This part holds the glass of a small underwater lamp that works at 300 m. Measure forward from the front face of the lamp body.

- The body is hard-anodised 6061 aluminium, 40 mm across, with six M2.5 threads on a 34.8 mm circle. They take 5 mm of screw.
- The glass disc, 29 mm across and 5 mm thick, ground to within 0.05 mm, lies on that face over an O-ring of 1.5 mm cord in a 1.1 mm deep groove.
- The sea pushes the glass toward the body. The part only has to hold it against the O-ring at the surface, without straining it.
- Light comes from a board 21 mm across behind the glass and must not be cut off.
- It stays in sea water for whole working days and meets knocks.
- Quantity: 160 a year.

Pressure seats the glass by itself, so this ring only has to compress the O-ring by about 0.35 mm. It is turned from 6061, the body's own alloy, and clear-anodised. The two then form no galvanic couple in sea water. The stainless steel screws do form one with them, so thread lock fills the threads and keeps the water off the bare metal.

The recess is 29.2 mm across and 5.05 mm deep. That is 0.05 mm more than the glass, so the ring seats metal to metal on the body, and tightening the screws can't crack the disc. The glass may be 5.05 mm thick, so the recess may come out up to 0.05 mm deeper, but no shallower. The O-ring takes up the play.

A lip 2.95 mm thick retains the glass. Its opening is 23 mm, wider than the light board, and flares to 27 mm at the front to let slanting light out.

Six M2.5 heads sink 2.5 mm into counterbores and end flush. The outside is 42 mm, which leaves 1.15 mm of metal beyond the counterbores. With 5.5 mm under the heads, 10 mm screws reach 4.5 mm into the body.

CAD program (CadQuery, mm):

```python
"""Lamp bezel. Z points forward from its front face, so the lamp body's face lies at z = -8. Of the body's alloy and clear-anodised: in sea water the two form no couple."""

import cadquery as cq

CLEARANCE = {2: 2.4, 2.5: 2.9, 3: 3.4, 4: 4.5, 5: 5.5, 6: 6.6, 8: 9}
COUNTERBORE = {2.5: 4.9, 3: 6.2, 4: 7.8, 5: 9.5, 6: 11}
LAMP_BEZEL_D = 42
LAMP_BEZEL_T = 8
LAMP_MOUTH = 23
LAMP_SCREW_R = 17.4
WINDOW_PLAY = 0.05  # a bezel seats on its body, and the O-ring holds the ground glass against it
LAMP_WINDOW_D = 29
LAMP_WINDOW_T = 5

r, mouth, seat = LAMP_BEZEL_D / 2, LAMP_MOUTH / 2, LAMP_WINDOW_D / 2 + 0.1
lip, back = LAMP_WINDOW_T + WINDOW_PLAY - LAMP_BEZEL_T, -LAMP_BEZEL_T
bezel = (
    cq.Workplane("XZ")
    .polyline([(mouth + 2, 0), (r - 0.6, 0), (r, -0.6), (r, back), (seat, back), (seat, lip), (mouth, lip), (mouth, -2)])
    .close()
    .revolve(360, (0, 0), (0, 1))
    .faces(">Z")
    .workplane(origin=(0, 0, 0))
    .polarArray(LAMP_SCREW_R, 90, 360, 6)
    .cboreHole(CLEARANCE[2.5], COUNTERBORE[2.5], 2.5)
)

result = bezel
```
